Three of these sit between sun and ring in a wheel hub's gearbox, so 15,000 a year. The sun has 22 teeth, the ring 110, both module 1 with a 20° pressure angle and 16 mm wide. The planet's axis lies 33 mm from theirs and stands still.

It runs on two sealed ball bearings, 8 x 22 x 7 mm, on a fixed pin. The two bearings mustn't touch each other. From the middle of the gears there are 10 mm down to the plate that holds the pin, and 14 mm up to the rotor.

Each mesh carries 485 N at peak, sun on one side and ring on the other, and the drive reverses. Speed is 550 rpm, greased for life.

33 mm from a 22-tooth sun gives 44 teeth. The width comes from what's inside: two 7 mm bearings and a 1 mm circlip make 15 mm, which stays within the 16 mm faces of sun and ring.

Every tooth is pushed on one flank by the sun and on the other by the ring. 485 N on 15 mm makes about 83 MPa at the root, reversing each turn, which rules out nylon. I take 16MnCr5, turned from bar, hobbed and case-hardened.

The bearing bore is ground to 21.99 mm, a light press, since the outer rings turn with the gear. The circlip's groove, 23 mm across and 1.1 wide, lies in the middle, so each bearing goes in from its own side and stops there. Over 9 mm of steel remains between groove and tooth root. The tips are chamfered at both ends to find the mesh.

CAD program (FreeCAD, mm):

```python
"""Planet gear."""

import math
import FreeCAD as App
import Part
from FreeCAD import Vector

LEAD = 0.5
PLANET_PRESS = 0.01
PLANET_BEARING = (8, 22, 7, 12.5)  # 608
PLANET_CLIP = (23, 1, 4.2, 2.5, 2, 5.1)  # DIN 472 22: groove, thickness, lug, back, plier hole, gap
CLIP_PLAY = 0.1
MODULE, PRESSURE_ANGLE, BACKLASH = 1, 20, 0.06
PLANET_TEETH = 44
PLANET_W = 2 * PLANET_BEARING[2] + PLANET_CLIP[1]


def polar(r, angle):
    return Vector(r * math.cos(math.radians(angle)), r * math.sin(math.radians(angle)), 0)


def both_sides(half):
    """An outline that is symmetric about the middle plane, from its upper half."""
    return [*half, *[(r, -z) for r, z in reversed(half)]]


def ring(points):
    """A closed outline through (r, z) points, revolved about the Z axis."""
    corners = [Vector(r, 0, z) for r, z in points]
    face = Part.Face(Part.makePolygon(corners + corners[:1]))
    return face.revolve(Vector(0, 0, 0), Vector(0, 0, 1), 360)


def spline(points):
    curve = Part.BSplineCurve()
    curve.interpolate(points)
    return curve.toShape()


def half_tooth(teeth, r, backlash):
    """Half the angle, in degrees, that an involute tooth fills at radius r."""
    alpha = math.radians(PRESSURE_ANGLE)
    roll = math.acos(min(1, MODULE * teeth / 2 * math.cos(alpha) / r))
    return math.degrees((math.pi / 2 - backlash / MODULE) / teeth + math.tan(alpha) - alpha - math.tan(roll) + roll)


def spur_face(teeth):
    """An outer gear with a tooth on +x and round roots."""
    pitch_r, step = MODULE * teeth / 2, 360 / teeth
    radii = [pitch_r + MODULE * k for k in (-0.95, -0.5, 0, 0.5, 1)]

    def flank(at, side):
        return [polar(r, at + side * half_tooth(teeth, r, BACKLASH)) for r in radii]

    edges = []
    for at in [k * step for k in range(teeth)]:
        rising, falling = flank(at, -1), flank(at, 1)
        edges += [
            spline(rising),
            Part.Arc(rising[-1], polar(radii[-1], at), falling[-1]).toShape(),
            spline(falling[::-1]),
            Part.Arc(falling[0], polar(pitch_r - 1.25 * MODULE, at + step / 2), flank(at + step, -1)[0]).toShape(),
        ]
    return Part.Face(Part.Wire(edges))


teeth = spur_face(PLANET_TEETH)
half, tip = PLANET_W / 2, MODULE * (PLANET_TEETH / 2 + 1)
planet = teeth.translated(Vector(0, 0, -half)).extrude(Vector(0, 0, PLANET_W))
for side in (-1, 1):
    planet = planet.cut(ring([(tip - LEAD, side * half), (tip + LEAD, side * half), (tip + LEAD, side * (half - 2 * LEAD))]))
r, groove = (PLANET_BEARING[1] - PLANET_PRESS) / 2, (PLANET_CLIP[1] + CLIP_PLAY) / 2
planet = planet.cut(ring(both_sides([(0, half), (r + LEAD, half), (r, half - LEAD), (r, groove), (PLANET_CLIP[0] / 2, groove)])))

result = planet
Part.show(result)
```
